This body holds the secondary half of a truck's foot brake valve, at 8 bar, in road spray, from -40 to +80 °C. Heights are from its lower end. At 85 mm it meets the upper body, whose 71.94 mm spigot enters 7 mm and is sealed by a 72 x 2 O-ring; four M8 bolts on a 64 mm square clamp them. A 61.7 mm piston with a 3 mm O-ring runs above a stop at 65.5 mm. A valve sleeve shuts upwards on a 28 mm seat at 41 mm. Its 40 mm guide, with an O-ring 40.5 mm across, has a 41.8 mm foot held at 12 mm by a circlip DIN 472-42. A 52 mm exhaust cover seats at 7.5 mm above a circlip DIN 472-52. The M22 x 1.5 supply port faces sideways at 31.5 mm, 43 mm out. The delivery port faces down at 2 mm, 48 mm out and a quarter turn away. Air ways need 50 mm². We need 40,000 a year.

Chambers, flange and port bosses in one pressure-tight piece, 40,000 times a year, call for die casting in A380, then machining and clear passivation. The cores leave stock in the bores, while the air chambers stay as cast.

The piston bore is 62 mm with a lead-in 0.7 mm wide and 1.2 mm deep, so its O-ring isn't cut on entry. Below the seat the guide's bore is 40 mm, but the circlip groove lies in a wider 42 mm bore. The guide's 40.5 mm ring therefore passes the groove without touching it.

Supply air takes a 10.5 mm drilling straight in from its port. Delivery air has to turn downwards, so a level 10.5 mm drilling from the front meets a 9 mm riser from the port; the riser, at 64 mm², is the narrowest. The front hole is tapped M18 for a plug with a sunk seat. The port's neck is cored 36 mm deep to a flat, so the riser's drill starts square and cuts only the last 14 mm.

CAD program (FreeCAD, mm):

```python
"""Lower housing."""

import math
import FreeCAD as App
import Part
from FreeCAD import Vector

LOWER_H = 85
BOLT_XY, BOLT_HOLE, BOLT_FACE_D, FLANGE_T = 32, 9, 18, 12
FLANGE_MID, FLANGE_CORNER, FLANGE_R = 42.5, 39.5, 8
BOLTS = [(x, y) for x in (-BOLT_XY, BOLT_XY) for y in (-BOLT_XY, BOLT_XY)]
SPIGOT_D = 72
SPIGOT_H = 7
REGISTER_H = 7.5
JOINT_SEAL_D, JOINT_SEAL_H = 75.3, 2.7  # recess for O-ring 72 x 2
PORT_D, PORT_PITCH, PORT_THREAD, PORT_DEPTH, BOSS_D = 22, 1.5, 18, 20.5, 33
BELL = [(0, 0), (BOSS_D / 2, 0, 0.8), (BOSS_D / 2, -6, 3), (14, -9.5, 2), (14, -19.5, 4)]  # mouth of the downward port
PASSAGE_D = 10.5  # drillings
XZ = App.Placement(Vector(0, 0, 0), App.Rotation(Vector(1, 0, 0), Vector(0, 0, 1), Vector(0, -1, 0)))
YZ = App.Placement(Vector(0, 0, 0), App.Rotation(Vector(0, 1, 0), Vector(0, 0, 1), Vector(1, 0, 0)))
PORT_12 = App.Placement(Vector(-43, 0, 31.5), App.Rotation(Vector(0, 0, -1), Vector(0, -1, 0), Vector(-1, 0, 0)))  # on the lower housing
PORT_22 = App.Placement(Vector(0, -48, 2), App.Rotation(Vector(1, 0, 0), Vector(0, -1, 0), Vector(0, 0, -1)))
FRONT = App.Placement(Vector(0, -61, 50), App.Rotation(Vector(1, 0, 0), Vector(0, 0, 1), Vector(0, -1, 0)))
FRONT_PLUG_D, FRONT_THREAD, FRONT_DEPTH, BLIND_BOSS = 18, 15, 17.5, 26.5
FRONT_SEAT_D, FRONT_RIM = 27, 1  # the plug's seat is sunk into its boss
SUPPLY_DEPTH, DELIVERY_DEPTH, DELIVERY_RISE, RISER_D, RISER_DEPTH, RISER_SHIFT = 28, 45, 1.5, 9, 50, 4.25
RISER_START = 36  # the neck of port 22 is cored this deep, to a flat on which the riser's drill starts
LOWER_SEAT = 41
SEAT_D, SEAT_FACE_D, GUIDE_D, SHOULDER, WASHER_DEPTH, WASHER_T, GUIDE_H = 28, 33, 40, 17.8, 18, 1, 10
CLIP_DEPTH = WASHER_DEPTH + WASHER_T + GUIDE_H
CLIP_BORE = 42
CLIP_GROOVE = 44.5
CLIP_SLOT = 1.85
STEP_DEPTH = CLIP_DEPTH - 1.7  # where that bore steps in
LIFT = 2.5
LEAD = (0.7, 1.2)
BORE = 62
PRIMARY_GAP = 2
RELAY_RIM = 9
STEM_GAP = 1
PRIMARY_STROKE = PRIMARY_GAP + LIFT
RELAY_STROKE = PRIMARY_STROKE - STEM_GAP
FLOOR = 5  # chamber floor above the seat
COVER_D, COVER_T, COVER_SEAT = 52, 2, 7.5
COVER_GROOVE = 55
COVER_SLOT = 2.15


def outline(*points):
    """A polygon; a third number rounds that corner."""
    corners = []
    for i, p in enumerate(points):
        corner = Vector(p[0], p[1], 0)
        if len(p) == 3:
            before, after = points[i - 1], points[(i + 1) % len(points)]
            back = (Vector(before[0], before[1], 0) - corner).normalize()
            ahead = (Vector(after[0], after[1], 0) - corner).normalize()
            half = back.getAngle(ahead) / 2
            length = p[2] / math.tan(half)
            middle = corner + (back + ahead).normalize() * (p[2] / math.sin(half) - p[2])
            corners.append((corner + back * length, middle, corner + ahead * length))
        else:
            corners.append((corner,))
    edges = []
    for i, corner in enumerate(corners):
        start = corners[i - 1][-1]
        if start.distanceToPoint(corner[0]) > 1e-6:
            edges.append(Part.LineSegment(start, corner[0]).toShape())
        if len(corner) == 3:
            edges.append(Part.Arc(*corner).toShape())
    return Part.Face(Part.Wire(edges))


def placed(plane, shape):
    """A shape drawn at the origin, moved to a plane."""
    moved = shape.copy()
    moved.Placement = plane * shape.Placement
    return moved


def turned(*points):
    """A solid about Z from (radius, height) corners."""
    return placed(XZ, outline(*points)).revolve(Vector(0, 0, 0), Vector(0, 0, 1), 360)


def drafted(face, half, taper):
    """A plate reaching half its thickness to each side of a face, narrowing both ways."""
    narrow = face.makeOffset2D(-half * math.tan(math.radians(taper))).Wires[0]
    return Part.makeLoft([narrow.translated(Vector(0, 0, -half)), face.OuterWire,
                          narrow.translated(Vector(0, 0, half))], True, True)


def slot(length, width, depth, taper):
    """A slot along X from z = 0 down, narrowing with depth."""
    x = (length - width) / 2
    sections = []
    for z, r in ((0, width / 2), (-depth, width / 2 - depth * math.tan(math.radians(taper)))):
        sections.append(Part.Wire([
            Part.Arc(Vector(x, -r, z), Vector(x + r, 0, z), Vector(x, r, z)).toShape(),
            Part.LineSegment(Vector(x, r, z), Vector(-x, r, z)).toShape(),
            Part.Arc(Vector(-x, r, z), Vector(-x - r, 0, z), Vector(-x, -r, z)).toShape(),
            Part.LineSegment(Vector(-x, -r, z), Vector(x, -r, z)).toShape(),
        ]))
    return Part.makeLoft(sections, True, True)


def drilled(d, depth, point=140):
    """A drilled hole from z = 0 down."""
    return turned((0, 0), (d / 2, 0), (d / 2, -depth), (0, -depth - d / 2 / math.tan(math.radians(point / 2))))


def tapped(d, pitch, thread, depth, point=180):
    """A countersunk, tapped hole from z = 0 down."""
    return drilled(round(d - pitch, 1), depth, point).fuse(
        turned((0, 0), (d / 2 + 0.4, 0), (d / 2, -0.4), (d / 2, -thread), (0, -thread)))


def port():
    return tapped(PORT_D, PORT_PITCH, PORT_THREAD, PORT_DEPTH)


def blended(body, feature, radius):
    """Body and feature as one, with a fillet where they meet."""
    whole = body.fuse(feature)
    drawn = Part.Compound(body.Edges + feature.Edges)
    meeting = [e for e in whole.Edges
               if drawn.distToShape(Part.Vertex(e.valueAt((e.FirstParameter + e.LastParameter) / 2)))[0] > 1e-4]
    return whole.makeFillet(radius, meeting)


def flange_outline():
    mid, corner, r = FLANGE_MID, FLANGE_CORNER, FLANGE_R
    return outline((mid, 0, 60), (corner, corner, r), (0, mid, 30), (-corner, corner, r),
                   (-mid, 0, 60), (-corner, -corner, r), (0, -mid, 30), (corner, -corner, r))


def flange_slot(side, width=3.2):  # cores out the flange beside a bolt
    dx, dy = 36.6 - 38.9, side * (23 - 17)
    return (
        slot(math.hypot(dx, dy) + width, width, 10, 3)
        .rotated(Vector(0, 0, 0), Vector(0, 0, 1), math.degrees(math.atan2(dy, dx)))
        .translated(Vector((38.9 + 36.6 - width) / 2, side * (17 + 23) / 2, LOWER_H + 1))
    )


def seat_core():
    """The supply chamber and the lip of the inlet seat, as cast; z = 0 is the seat."""
    r = SEAT_D / 2
    return turned((0, FLOOR / 2), (r - 0.35, FLOOR / 2), (r - 0.15, -0.4), (r + 0.25, -0.4), (r + 1.4, 1.5, 0.8), (18.1, 1.5, 1), (18.7, -SHOULDER - 0.4),
                  (19.2, -SHOULDER - 0.4), (19.4, -STEP_DEPTH - 0.4), (20.3, -STEP_DEPTH - 0.4), (20.6, -37), (0, -37))


def seat_cut(mouth):
    """Seat face, guide bore with its lead-in, and the wider bore with the circlip groove, down to its mouth."""
    r, wide, groove = GUIDE_D / 2, CLIP_BORE / 2, CLIP_GROOVE / 2
    return turned((0, 0), (SEAT_FACE_D / 2, 0), (SEAT_FACE_D / 2, -SHOULDER), (r, -SHOULDER), (r, LEAD[1] - STEP_DEPTH),
                  (r + LEAD[0], -STEP_DEPTH), (wide, -STEP_DEPTH), (wide, -CLIP_DEPTH), (groove, -CLIP_DEPTH),
                  (groove, -CLIP_DEPTH - CLIP_SLOT), (wide, -CLIP_DEPTH - CLIP_SLOT), (wide, -mouth), (0, -mouth))


def lower_shell():
    """The lower housing's outside; its die parts at x = 0."""
    r, reach = BOSS_D / 2, PORT_12.Base.x
    body = turned((0, 0), (31, 0, 0.8), (31, 7.5, 3), (28.5, 10, 2), (28, 13.5, 3), (24.5, 17.5, 3), (24, 54.5, 4), (36, 65, 3), (36, 75), (0, 75))
    # Port 12 and the blind boss opposite
    side = placed(PORT_12, turned((0, 0), (r, 0, 0.8), (r + 0.8, reach), (r - 0.5, reach - BLIND_BOSS, 1.5), (0, reach - BLIND_BOSS)))
    boss = placed(FRONT, turned((0, FRONT_RIM), (r - 1.7, FRONT_RIM), (r, -1.5, 3), (r, -11, 5), (11, -17, 4), (11, -45), (0, -45)))
    neck = placed(PORT_22, turned(*BELL, (12, -23, 3), (11.8, -38, 10), (9, -46), (0, -46)))
    shell = blended(blended(body, side, 2.5), blended(boss, neck, 3), 2)

    draft = outline((-50, LOWER_H), (-50, LOWER_H - FLANGE_T), (0, LOWER_H - FLANGE_T - 1), (50, LOWER_H - FLANGE_T), (50, LOWER_H))
    flange = flange_outline().extrude(Vector(0, 0, LOWER_H)).common(
        placed(XZ, draft).translated(Vector(0, 50, 0)).extrude(Vector(0, -100, 0)))
    # rib on the parting line
    rib = placed(YZ, drafted(
        outline((-43.3, LOWER_H - 0.5), (-43.8, 70.5, 4), (-55, 66), (-48, 55), (-30, 55), (-30, 70), (-38, LOWER_H - 0.5)), 1.7, 3))
    # web behind port 22
    web = placed(YZ, drafted(outline((-36, 3), (-27, 3), (-20, 45), (-42, 45)), 2, 3))
    # recess in the blind boss
    recess = Part.makeCone(12.5, 12.5 - 2.5 * math.tan(math.radians(10)), 2.5,
                           Vector(BLIND_BOSS, 0, PORT_12.Base.z), Vector(-1, 0, 0))
    # relief under port 12
    relief = placed(PORT_12, slot(13, 4.5, r + 1, 2).rotated(Vector(0, 0, 0), Vector(0, 0, 1), 90).translated(Vector(r + 1, 0, 0)))
    return shell.fuse(flange).fuse(rib).fuse(web).cut(recess).cut(relief)


def lower_cores():  # what the top and the bottom slide form
    floor, ledge, step = LOWER_SEAT + FLOOR, LOWER_H - SPIGOT_H - RELAY_RIM - RELAY_STROKE + 0.4, LOWER_H - SPIGOT_H
    top = turned((0, floor - FLOOR / 2), (SEAT_D / 2 - 0.35, floor - FLOOR / 2), (SEAT_D / 2, floor), (18.5, floor, 1), (19.3, 56, 2), (27.8, 62.8, 1.5),
                 (28, ledge), (30.1, ledge), (30.6, step), (35.2, step), (35.5, LOWER_H + 1), (0, LOWER_H + 1))
    for x, y in BOLTS:
        top = top.fuse(Part.makeCone(
            BOLT_HOLE / 2 - 0.2, BOLT_HOLE / 2 + 0.5, FLANGE_T + 2, Vector(x, y, LOWER_H - FLANGE_T - 1)))
    for side in (-1, 1):
        for turn in range(4):
            top = top.fuse(flange_slot(side).rotated(Vector(0, 0, 0), Vector(0, 0, 1), 90 * turn))

    riser = Part.makeCone(RISER_D / 2 + 0.3, RISER_D / 2 + 0.7, RISER_START - PORT_DEPTH + 1,
                          Vector(0, -RISER_SHIFT, -RISER_START))
    neck = turned((0, 1), (7.5, 1), (6.3, -RISER_START, 2), (0, -RISER_START)).fuse(riser)
    bottom = (
        seat_core().translated(Vector(0, 0, LOWER_SEAT))
        .fuse(turned((0, COVER_SEAT - 0.4), (25.2, COVER_SEAT - 0.4), (25.7, -1), (0, -1)))
        .fuse(placed(PORT_22, neck))
    )
    return top, bottom


step, ledge = LOWER_H - REGISTER_H, LOWER_H - SPIGOT_H - RELAY_RIM - RELAY_STROKE
recess, clip = LOWER_H - JOINT_SEAL_H, COVER_SEAT - COVER_T
top, bottom = lower_cores()
housing = lower_shell().cut(top).cut(bottom)
housing = housing.cut(
    turned((0, ledge), (BORE / 2, ledge), (BORE / 2, step - LEAD[1]), (BORE / 2 + LEAD[0], step), (SPIGOT_D / 2, step), (SPIGOT_D / 2, recess),
           (JOINT_SEAL_D / 2, recess), (JOINT_SEAL_D / 2, LOWER_H), (0, LOWER_H)))  # relay bore, register, seal recess
housing = housing.cut(seat_cut(LOWER_SEAT - COVER_SEAT).translated(Vector(0, 0, LOWER_SEAT)))
housing = housing.cut(
    turned((0, COVER_SEAT), (COVER_D / 2, COVER_SEAT), (COVER_D / 2, clip), (COVER_GROOVE / 2, clip), (COVER_GROOVE / 2, clip - COVER_SLOT),
           (COVER_D / 2, clip - COVER_SLOT), (COVER_D / 2, 0), (0, 0)))  # exhaust cover's seat
for x, y in BOLTS:
    housing = housing.cut(Part.makeCylinder(BOLT_FACE_D / 2, 2, Vector(x, y, LOWER_H - FLANGE_T - 2)))  # spot faces
housing = housing.cut(placed(PORT_12, port())).cut(placed(PORT_22, port()))
housing = housing.cut(placed(PORT_12, drilled(PASSAGE_D, SUPPLY_DEPTH)))
housing = housing.cut(placed(FRONT, Part.makeCylinder(FRONT_SEAT_D / 2, FRONT_RIM)))
housing = housing.cut(placed(FRONT, tapped(FRONT_PLUG_D, PORT_PITCH, FRONT_THREAD, FRONT_DEPTH)))
housing = housing.cut(placed(FRONT, drilled(PASSAGE_D, DELIVERY_DEPTH).translated(Vector(0, DELIVERY_RISE, 0))))
housing = housing.cut(placed(PORT_22, drilled(RISER_D, RISER_DEPTH).translated(Vector(0, -RISER_SHIFT, 0))))

result = housing.removeSplitter()
Part.show(result)
```
